On each side of a tracked pool cleaner, one wheel takes the motor's torque, drives the toothed track and also turns a gear train to a brush.

Depths are outward from the chassis' side face.
- Torque: 4.8 N m at most, from a pin with an 11 mm hexagon at depth 21.2 to 30.8. A lock ring on the pin sits at 30.9.
- Bearing: a floating bush, 23 mm outside, up to depth 21. Its 30 mm flange, up to depth 2.1, takes the thrust of the hub's end.
- Track: depth 12 to 33, inner teeth 3 mm high at 10.7 mm pitch, 18 to a turn.
- Brush gear: 22 teeth, module 2, axis 56 mm below, depth 3 to 10.5. The pulley must have 34 teeth. A second gear of 23 mm tip radius follows on that axis from 10.5. End play is 0.8 mm.
- A cover lies at depth 34.3.
- Runs wet, with grit; 60,000 a year.

Gear, track wheel and hub share one axis and one torque, so they become one moulding. Acetal slides well when wet and makes tough teeth.

The gear fills depth 3 to 9 only. Its 36 mm tip radius overlaps the second gear's 23 mm on a 56 mm centre distance, so the two must pass side by side; the 1.5 mm between them exceeds the 0.8 mm end play.

The track rim has a radius of 29.5 mm and 18 tapered grooves, 3.25 mm deep, which leave 1.2 to 1.4 mm of rim beneath. At peak torque the track pulls with 4.8 N m / 0.0308 m, about 156 N. A 3 mm web and six ribs tie rim to hub. The hub is bored 23.4 mm for the bush, and beyond the web an 18 mm boss holds the hexagon. The mould parts between gear and rim, and the grooves widen outward to release.

CAD program (CadQuery, mm):

```python
"""Drive pulley, drawn about z, which points outward; y points down. The chassis' side face, depth 0, lies at z = 155."""

import math
import cadquery as cq

DRAFT = 1.0
FINE = 0.6
WALL = 3.0
ROOT = WALL / 4
MODULE, BACKLASH = 2, 0.4
PULLEY_TEETH = 34
TRACK_Y1 = 188
WHEEL_R = 29.5
TOOTH = 3
GROOVES = 18
RIM = 4.8
WHEEL_CORNER = 1.2  # radius of the pulley's inside corners
GEAR_Y0 = 158
GEAR_Y1 = 165.5
GEAR_GAP = 1.5
BUSH_D = 23
RUN = 0.4  # play of wet plain bearings, on the diameter
PIN_HEX = 11


def tan(degrees):
    return math.tan(math.radians(degrees))


def polar(r, degrees):
    return r * math.cos(math.radians(degrees)), r * math.sin(math.radians(degrees))


def peg(d, h0, h1, draft=DRAFT):
    """A round peg that narrows from h0 to h1 by its draft; a negative draft widens it."""
    return turned([(0, h0), (d / 2, h0), (d / 2 - abs(h1 - h0) * tan(draft), h1), (0, h1)])


def turned(profile):
    """A revolve of (radius, place on the axis) corners."""
    return cq.Workplane("XZ").polyline(profile).close().revolve(360, (0, 0, 0), (0, 1, 0))


def gear(teeth, h0, h1, first):
    """An involute spur gear of 20 degrees with a tooth at the angle first."""
    pitch = MODULE * teeth / 2
    base, root, tip = pitch * math.cos(math.radians(20)), pitch - 1.25 * MODULE, pitch + MODULE

    def involute(r):
        a = math.acos(min(base / r, 1))
        return math.tan(a) - a

    def half(r):
        return math.degrees((math.pi * MODULE - BACKLASH) / (4 * pitch) + involute(pitch) - involute(r))

    radii = (root, (root + pitch) / 2, pitch, (pitch + tip) / 2, tip)
    outline = cq.Workplane("XY", origin=(0, 0, h0))
    for k in range(teeth):
        mid = first + 360 * k / teeth
        up, down = ([polar(r, mid + s * half(r)) for r in radii] for s in (-1, 1))
        outline = outline.lineTo(*up[0]) if k else outline.moveTo(*up[0])
        outline = (
            outline.spline(up[1:], includeCurrent=True)
            .lineTo(*down[-1])
            .spline(down[-2::-1], includeCurrent=True)
        )
    return outline.close().extrude(h1 - h0)


def groove_outline(z, grown):
    """The outline of a groove at the height z, moved outward by grown."""
    floor, outer = WHEEL_R - TOOTH - 0.25, WHEEL_R + 1
    a = math.atan2(3.1 - 1.75, outer - floor)
    x0, x1 = floor - grown, outer + grown
    y0, y1 = (1.75 + (x - floor) * math.tan(a) + grown / math.cos(a) for x in (x0, x1))
    back = (0.5 + grown) * math.tan((math.pi / 2 - a) / 2)
    xa, ya = x0 + back * math.cos(a), y0 + back * math.sin(a)
    return (
        cq.Workplane("XY", origin=(0, 0, z))
        .moveTo(x1, -y1)
        .lineTo(xa, -ya)
        .tangentArcPoint((x0, back - y0), relative=False)
        .lineTo(x0, y0 - back)
        .tangentArcPoint((xa, ya), relative=False)
        .lineTo(x1, y1)
        .close()
        .val()
    )


def grooves(y0, y1, start):
    """The grooves that take the belt's teeth."""
    groove = cq.Solid.makeLoft([groove_outline(y0, 0), groove_outline(y1, (y1 - y0) * tan(FINE))], True)
    return cq.Workplane("XY").polarArray(0, start, 360, GROOVES).eachpoint(lambda loc: groove.moved(loc))


def spokes(count, r0, r1, y0, y1):
    return (
        cq.Workplane("XY", origin=(0, 0, y0))
        .polarArray((r0 + r1) / 2, 0, 360, count)
        .rect(r1 - r0, 2.2)
        .extrude(y1 - y0, taper=FINE)
    )


def make_drive_pulley():
    face, web, end, r = GEAR_Y1 - GEAR_GAP, 176.5, TRACK_Y1 + 0.5, (BUSH_D + RUN) / 2

    # gear and wheel, hollow on both sides of the web
    pulley = (
        gear(PULLEY_TEETH, GEAR_Y0, face, 90)
        .union(peg(2 * WHEEL_R, face, end, FINE))
        .cut(turned([(0, 150), (28.6, 150), (28.4, face - 2.9), (WHEEL_R - RIM + 0.2, face - 2.1), (WHEEL_R - RIM, web), (0, web)]))
        .cut(peg(2 * (WHEEL_R - RIM), web + WALL, end + 1, -FINE))
    )

    # hub, pin seat and spokes
    pulley = (
        pulley.union(peg(2 * r + 5.4, web + 1, GEAR_Y0 - 0.5, FINE))
        .union(peg(18, web + 1, 185.7))
        .union(spokes(6, r + 1, WHEEL_R - 4, web + 1, face + 0.5))
    )

    # inside corners of the gear's recess and the web's outer side, then those between the spokes
    pulley = (
        pulley.edges("%CIRCLE")
        .filter(lambda e: min(abs(e.Center().z - z) for z in (face - 2.9, web + WALL)) < 0.01)
        .fillet(WHEEL_CORNER)
    )
    pulley = pulley.edges(cq.selectors.BoxSelector((-27, -27, face + 1), (27, 27, web + 0.5))).fillet(ROOT)

    # bush bore, hexagon for the pin and belt grooves
    bore = peg(2 * r, web, 150, -FINE).edges(">Z").fillet(1)
    depth = end - (web - 1)
    flats = PIN_HEX + 0.15 + 2 * depth * tan(FINE)
    pin = (
        cq.Workplane("XY", origin=(0, 0, end))
        .polygon(6, 2 * flats / math.sqrt(3))
        .extrude(-depth, taper=FINE)
    )
    return pulley.cut(bore).cut(pin).cut(grooves(face, end + 1, -90))


result = make_drive_pulley()
```
